- Ties a mower head's skid to the head's side plate; three share each skid.
- Datum: the axis of an M10 stud welded to the side plate. The stud is 25 mm long, and its weld leaves a collar 12.5 mm in diameter and 4 mm high.
- The part lies flat on the side plate and is held by a 20 mm washer and an M10 locknut.
- Skid: a steel strip, 4.76 mm thick and 70 mm wide, flat at this place. Its inner face is 39.2 mm from the stud's axis, and its middle lies 9 mm outboard of the side plate.
- Load: up to 1.6 kN from the ground, toward the stud, possibly all on one tab.
- Skids wear and are changed.
- 1800 a year.

The weld collar decides two sizes. The plate must be thicker than its 4 mm or the nut would clamp on the collar, so I take 4.76 mm S235. The hole must pass 12.5 mm, so it is 13.5 mm, which also gives half a millimetre each way to line up three tabs. The 20 mm washer still covers it.

The tab is a laser-cut trapezoid. Its foot is 52 mm wide, for a long weld on the skid, and it narrows to 26 mm above the stud, with 10 mm corner radii.

The ground's push acts at the strip's middle, 6.6 mm outboard of the tab's own middle, so 1.6 kN brings 10.6 N m of bending. Beside the hole 20 mm of width remains. Bending and thrust together come to about 160 MPa there, below the 235 MPa yield even if one tab takes everything.

CAD program (FreeCAD, mm):

```python
"""Skid tab."""

import FreeCAD as App
import Part
from FreeCAD import Vector

T5 = 4.76
COLLAR_HOLE = 13.5
SKID_STUD = 44

foot = T5 - SKID_STUD
points = [(-26, foot), (26, foot), (13, 16), (-13, 16)]
outline = Part.makePolygon([Vector(u, v, 0) for u, v in points + points[:1]])
tab = Part.Face(outline).extrude(Vector(0, 0, T5))

top_corners = [
    e for e in tab.Edges
    if e.BoundBox.ZLength > T5 / 2 and e.CenterOfMass.y > 0
]
tab = tab.makeFillet(10, top_corners)

tab = tab.cut(Part.makeCylinder(COLLAR_HOLE / 2, T5 + 2, Vector(0, 0, -1)))

result = tab
Part.show(result)
```
